A robot's base axis turns slightly more than once, so its end stop is a slider that travels on a curve. This part guides the slider and takes its blow. Angles are from the rear, radii from the turning axis, heights from the base's two mounting faces.

The slider is 44 wide on a mean radius of 406 and 41 high, and moves 11.8° each way. A buffer, 40 across with a cap that narrows to 22, on each of its ends then meets your end wall at 24° plus 42.5 mm, square on, with 90 kN. The base offers four M12 threads at radius 406, at ±22° and ±26°, under the path of slider and buffers. A lid closes the top and must resist 60 kN of lift. Sheet guards end at ±32.9°; their inside leans in from radius 418 at the height of the mounting faces to 403 at 60 mm above them. A loop of cable conduit moves behind one of them; it must not catch on your part. Oil mist and dust. We build 400 a year.

Everything here follows the curve, so the tray is flame cut from C45 plate, 65 mm thick and preheated so that its edges don't crack. Both faces are milled to leave 60 mm, as the slider has only 0.3 mm of play under the lid, and then the slideway is milled. That leaves floor, side walls and end walls in one piece, with no weld in the path of the blow.

The slideway is 44.3 wide and 41.3 deep, 0.3 mm more than the slider each way. The end walls are 16 mm thick. In shear at their two sides alone they see 90,000 / (2 × 16 × 41) = 69 MPa. Bending is harder on them: held at the two sides and struck in the middle, they see (90,000 × 44.3 / 8) / (41.3 × 16² / 6) = 283 MPa. C45 plate of this thickness yields at about 305, and the floor, which holds them too, adds to that narrow margin.

The M12 screws lie under the path of slider and buffers, so their heads are sunk into the 18.7 mm floor and end 0.7 mm below it. They also pass the blow on to the base. Tightened to about 60 kN each, they hold 4 × 60 × 0.15 = 36 kN by friction, so at 90 kN the tray slips in its 13.5 mm holes until they bear. In shear they then see 90,000 / (4 × 84) = 268 MPa, under half of what grade 10.9 stands; after such a blow they must be replaced. Twenty M8 threads in the side walls hold the lid, closely spaced where the slider works.

At one end the outline runs out in a horn to 41°, which leads the cable loop past the corner. The tray is blackened.

The part in build123d (millimetres):

```python
"""Stop tray."""

import math
from collections import namedtuple
from build123d import *

Bore = namedtuple("Bore", "name floor d high raw fit hidden spots", defaults=(0, False, False, ((0, 0),)))
Pad = namedtuple("Pad", "name floor length width high spots", defaults=(((0, 0),),))
Track = namedtuple("Track", "name floor sizes high around", defaults=(0,))
Holes = namedtuple("Holes", "name face spots d depth kind sink pitch point", defaults=("drill", None, None, 140))
Keyseat = namedtuple("Keyseat", "name floor ends width high")
Groove = namedtuple("Groove", "name floor d high spots")
Cone = namedtuple("Cone", "name face d wider")
WAYS = {"+X": ((0, 1, 0), (1, 0, 0)), "-X": ((0, 1, 0), (-1, 0, 0)), "+Y": ((1, 0, 0), (0, 1, 0)),
        "-Y": ((1, 0, 0), (0, -1, 0)), "+Z": ((1, 0, 0), (0, 0, 1)), "-Z": ((1, 0, 0), (0, 0, -1))}


def side(way, x=0.0, y=0.0, z=0.0):
    """The plane through a point that faces one way."""
    return Plane((x, y, z), *WAYS[way])


def spot(plane, at):
    """The plane, moved to one of its own points."""
    return Plane(plane.from_local_coords(at), plane.x_dir, plane.z_dir)


def polar(radius, angle):
    return radius * math.cos(math.radians(angle)), radius * math.sin(math.radians(angle))


def grid(along, across):
    """The four corners of a rectangular pattern."""
    return [(i * along / 2, j * across / 2) for i, j in ((1, 1), (-1, 1), (-1, -1), (1, -1))]


PITCH = {3: 0.5, 4: 0.7, 5: 0.8, 6: 1, 8: 1.25, 10: 1.5, 12: 1.75, 14: 2, 16: 2, 20: 2.5, 24: 3}
CLEAR = {3: 3.4, 4: 4.5, 5: 5.5, 6: 6.6, 8: 9, 10: 11, 12: 13.5, 16: 17.5, 20: 22}
HSS_POINT = 118
CUTTER_R = 10  # inside corners of milled pads and of the slideway
LEAD_IN = 0.5
LIMITS = {"A1": (-185, 185), "A2": (-146, 0), "A3": (-119, 155), "A4": (-350, 350), "A5": (-125, 125), "A6": (-350, 350)}
OVERTRAVEL = 1.5
LONG_BUFFER = 85


def turned_by(plane, angle):
    return Plane(plane * Rot(0, 0, angle))


SLIDER_R = 406
TOWER_BOLTS = [polar(SLIDER_R, 180 + k * a) for k in (-1, 1) for a in (22, 26)]
TRAY_H = 60
TRAY_WALL = 16
TRAY_SEAT = 6
SLIDER_WIDTH = 44
SLIDER_H = 41
SLIDER_PLAY = 0.3
SLIDEWAY_Z = TRAY_H - SLIDER_H - SLIDER_PLAY
NOSE_ANGLE, BUFFER_ANGLE = 5.3, 12.2  # from the slider's middle to that of the turning column's lug when it touches and pushes the slider, and to that of each buffer
SLIDER_TRAVEL = LIMITS["A1"][1] + OVERTRAVEL + NOSE_ANGLE - 180


def beside_slider(room):
    return [SLIDER_R + k * (SLIDER_WIDTH / 2 + room) for k in (-1, 1)]


TRAY = (beside_slider(TRAY_WALL), SLIDER_TRAVEL + BUFFER_ANGLE, LONG_BUFFER / 2 + TRAY_WALL, 8)
TRAY_HORN = (400, 41, 6)  # radius, angle and width of its tip
TRAY_SCREWS = [polar(r, k * a) for r in beside_slider(TRAY_WALL / 2 - 1) for k in (-1, 1) for a in (2.5, 7.5, 12.5, 17.5, 29)]
TRAY_CUTS = [Track("slideway", side("+Z", z=SLIDEWAY_Z), (beside_slider(SLIDER_PLAY / 2), SLIDER_TRAVEL + BUFFER_ANGLE, LONG_BUFFER / 2), TRAY_H - SLIDEWAY_Z),
             Holes("tower screws", turned_by(side("+Z", z=SLIDEWAY_Z), 180), TOWER_BOLTS, CLEAR[12], SLIDEWAY_Z + 1, sink=(20, SLIDEWAY_Z - TRAY_SEAT)),
             Holes("lid screws", side("+Z", z=TRAY_H), TRAY_SCREWS, 8, 22, "tap")]


def outline(corners, plane=Plane.XY):
    """A flat face through corners (x, y) or (x, y, radius)."""
    points, runs = [Vector(*c[:2]) for c in corners], []
    for k, (at, corner) in enumerate(zip(points, corners)):
        back, ahead = (points[k - 1] - at).normalized(), (points[(k + 1) % len(points)] - at).normalized()
        radius, half = sum(corner[2:]), math.radians(back.get_angle(ahead)) / 2
        runs.append([at + back * (radius / math.tan(half)), at + (back + ahead).normalized() * (radius / math.sin(half) - radius),
                     at + ahead * (radius / math.tan(half))] if radius else [at])
    edges = []
    for run, following in zip(runs, runs[1:] + runs[:1]):
        edges += [Edge.make_three_point_arc(*run)] if len(run) > 1 else []
        edges.append(Edge.make_line(run[-1], following[0]))
    face = Face(Wire(edges))
    return plane * (face if face.normal_at().Z > 0 else -face)


def oblong(length, width, radius, plane=Plane.XY):
    return outline([(x, y, radius) for x, y in grid(length, width)], plane)


def bow(radii, angle, past, corner=0):
    """A piece of a ring about the origin; its ends lie parallel to the radii at that angle to either side of x, and so far past them."""
    inner, outer = ([polar(r, k * (angle + math.degrees(math.asin(past / r)))) for k in (-1, 0, 1)] for r in radii)
    face = Face(Wire([Edge.make_three_point_arc(*outer), Edge.make_line(outer[2], inner[2]), Edge.make_three_point_arc(*inner[::-1]), Edge.make_line(inner[0], outer[0])]))
    return face.fillet_2d(corner, face.vertices()) if corner else face


def revolved(profile, plane=Plane.XY):
    """A profile of (radius, height) corners, turned about the plane's normal."""
    return plane * Solid.revolve(outline(profile, Plane.XZ), 360, Axis.Z)


def rod(d, length, plane=Plane.XY):
    return Solid.make_cylinder(d / 2, length, plane)


def drill_depth(holes):
    """The full diameter's depth: taps and the mill's reamers need room beneath them."""
    pitch = holes.pitch or PITCH.get(holes.d, 0)
    return holes.depth + {"drill": 0, "tap": 2 * pitch, "ream": 0 if holes.point == HSS_POINT else 1}[holes.kind]


def drill_size(holes):
    pitch = holes.pitch or PITCH.get(holes.d, 0)
    return round(holes.d - {"drill": 0, "tap": pitch, "ream": 0.2}[holes.kind], 2)


def swept(cut):
    """The solids that one machined feature takes away."""
    if isinstance(cut, Bore):
        r, lead = cut.d / 2, LEAD_IN * (cut.fit and not cut.hidden)
        mouth = [(r, cut.high - lead), (r + lead, cut.high)] if lead else []
        shape = revolved([(0, 0), (r, 0), *mouth, (r + lead, cut.high + 0.5), (0, cut.high + 0.5)])
        return [spot(cut.floor, at) * shape for at in cut.spots]
    if isinstance(cut, Cone):
        deep = cut.wider / math.tan(math.radians(30))
        return [revolved([(0, -deep), ((cut.d - cut.wider) / 2, -deep), ((cut.d + cut.wider) / 2, 0), (0, 0)], cut.face)]
    if isinstance(cut, Groove):
        return [rod(cut.d, cut.high, spot(cut.floor, at)) for at in cut.spots]
    if isinstance(cut, Keyseat):
        (u, v), (_, w) = cut.ends
        face = oblong(cut.width, abs(w - v) + cut.width, cut.width / 2 - 0.01, spot(cut.floor, (u, (v + w) / 2)))
        return [Solid.extrude(face, cut.floor.z_dir * (cut.high + 0.5))]
    if isinstance(cut, Pad):
        return [Solid.extrude(oblong(cut.length, cut.width, CUTTER_R, spot(cut.floor, at)), cut.floor.z_dir * (cut.high + 0.5)) for at in cut.spots]
    if isinstance(cut, Track):
        return [cut.floor * Solid.extrude(bow(*cut.sizes, CUTTER_R), (0, 0, cut.high + 0.5))]
    r, deep = drill_size(cut) / 2, drill_depth(cut)
    profile = [(0, -deep - r / math.tan(math.radians(cut.point / 2))), (r, -deep)]
    if cut.kind != "drill":
        profile += [(r, -cut.depth)] * (deep > cut.depth) + [(cut.d / 2, -cut.depth)]
    if cut.sink:
        profile += [(cut.d / 2, -cut.sink[1]), (cut.sink[0] / 2, -cut.sink[1])]
    shape = revolved(profile + [(profile[-1][0], 1), (0, 1)])
    return [spot(cut.face, at) * shape for at in cut.spots]


def machine(cuts):
    """Takes the machined features off the part that is being built."""
    if cuts:
        add([solid for cut in cuts for solid in swept(cut)], mode=Mode.SUBTRACT, clean=False)


def tray_outline():
    """A horn reaches in behind the guard and leads the A1 loop past the tray's end"""
    (inner, outer), angle, past, corner = TRAY
    horn, reach, tip = TRAY_HORN
    heel, root, toe = (polar(r, angle + math.degrees(math.asin(past / r))) for r in (outer, horn, inner))
    with BuildSketch() as sketch:
        with BuildLine():
            Polyline(heel, root, polar(horn, reach), polar(horn - tip, reach), toe)
            for r, (x, y) in ((outer, heel), (inner, toe)):
                ThreePointArc((x, -y), (r, 0), (x, y))
            Line((heel[0], -heel[1]), (toe[0], -toe[1]))
        make_face()
        fillet(sketch.vertices().sort_by(Axis.Y)[:-2], corner)
        fillet(sketch.vertices().sort_by(Axis.Y)[-2:], 3)
    return sketch.sketch.face()


with BuildPart() as part:
    extrude(tray_outline(), TRAY_H, (0, 0, 1))
    machine(TRAY_CUTS)

result = part.part
```
